Please design the link that holds a prosthetic ankle's hinge pin down in the foot. All sizes are from the middle of the hinge axis.

Two flanged bushes, 12 mm outside and 12 long with their 1 mm flanges of 18 mm, are pressed in from the ends. The rocking fork round the link is 36.3 mm wide inside and needs 0.15 mm of play at each side. Its roof is 10 mm above the axis, and it swings 15 degrees one way and 6 the other.

Below, the link rests in a soft liner of 10 mm radius, centred 5 mm under the axis. Two M6 studs come up from below, 11 mm either side of the middle. Each has an 8 mm shoulder that must stop 14 mm below the axis, and 7.5 mm of thread above it.

The pin pulls up with 2.8 kN and the liner pushes up with 3.5. Water gets in. 3,000 a year.

The fork and the two flanges leave 34 mm of length. The top is round about the hinge at radius 8, so it stays 2 mm under the roof at every angle. The bottom has the liner's radius of 10.

Two 12 mm eyes carry the bushes, and each sits right over its stud, so the pull goes straight down. A gap of 10 mm between them saves weight, above a 4 mm web. The thinnest wall round the 12 mm bore is 2 mm: 1.4 kN / (2 × 2 × 12 mm) = 29 MPa.

Each stud shoulder has an 8.5 mm spot face, 1 mm deep, and a relief for the thread's run-out. About 6 mm of thread engages.

Stainless 304 resists the water. Investment casting gives the two-radius outline and the gap. The threads are tapped before the bores are reamed, so no burr is left under the bushes.

CAD program (FreeCAD, mm):

```python
"""Yoke. The link that holds the axle down: two eyes for the bushes, tapped for two studs and spot-faced for their shoulders."""

import math
import FreeCAD as App
import Part
from FreeCAD import Vector

HOLE_PITCH = 22
AXIS_RISE = 5  # of the hinge over the centre of the liner's radius
CHAMFER = 0.5
YOKE_R, YOKE_TOP_R, YOKE_L, YOKE_BORE, YOKE_SPOT_D, YOKE_SPOT = 10, 8, 34, 12, 8.5, 1
YOKE_GAP, YOKE_WEB = 10, 4  # between its two eyes, and what joins them
ROOT_R = 1
ROD_D = 6
ROD_RELIEF = (6.4, 1.5)
ROD_Z = YOKE_SPOT - AXIS_RISE - YOKE_R  # the upper shoulder


def yoke_casting(stock=0.0):
    x = -YOKE_L / 2 - stock
    flank = math.asin((YOKE_R - YOKE_TOP_R) / AXIS_RISE)
    high = (YOKE_TOP_R * math.cos(flank), YOKE_TOP_R * math.sin(flank))
    low = (YOKE_R * math.cos(flank), YOKE_R * math.sin(flank) - AXIS_RISE)
    high_right, high_left = Vector(x, high[0], high[1]), Vector(x, -high[0], high[1])
    low_right, low_left = Vector(x, low[0], low[1]), Vector(x, -low[0], low[1])
    profile = Part.Wire([
        Part.Arc(high_right, Vector(x, 0, YOKE_TOP_R), high_left).toShape(),
        Part.LineSegment(high_left, low_left).toShape(),
        Part.Arc(low_left, Vector(x, 0, -YOKE_R - AXIS_RISE), low_right).toShape(),
        Part.LineSegment(low_right, high_right).toShape(),
    ])
    bar = Part.Face(profile).extrude(Vector(YOKE_L + 2 * stock, 0, 0))

    root_z = YOKE_WEB - AXIS_RISE - YOKE_R
    gap = Part.makeBox(YOKE_GAP, 2 * YOKE_L, YOKE_L, Vector(-YOKE_GAP / 2, -YOKE_L, root_z))
    roots = [e for e in gap.Edges
             if abs(e.CenterOfMass.z - root_z) < 0.01 and abs(e.CenterOfMass.y) < 0.01]
    return bar.cut(gap.makeFillet(ROOT_R, roots))


casting = yoke_casting()
yoke = casting.cut(Part.makeCylinder(YOKE_BORE / 2, YOKE_L, Vector(-YOKE_L / 2, 0, 0), Vector(1, 0, 0)))
for side in (-1, 1):
    yoke = yoke.cut(Part.makeCone(YOKE_BORE / 2 + CHAMFER, YOKE_BORE / 2, CHAMFER,
                                  Vector(side * YOKE_L / 2, 0, 0), Vector(-side, 0, 0)))
    shoulder = Vector(side * HOLE_PITCH / 2, 0, ROD_Z)
    yoke = yoke.cut(Part.makeCylinder(YOKE_SPOT_D / 2, YOKE_SPOT + 1, shoulder, Vector(0, 0, -1)))
    yoke = yoke.cut(Part.makeCylinder(ROD_RELIEF[0] / 2, ROD_RELIEF[1], shoulder))
    yoke = yoke.cut(Part.makeCylinder(ROD_D / 2, -ROD_Z, shoulder))

result = yoke.removeSplitter()
Part.show(result)
```
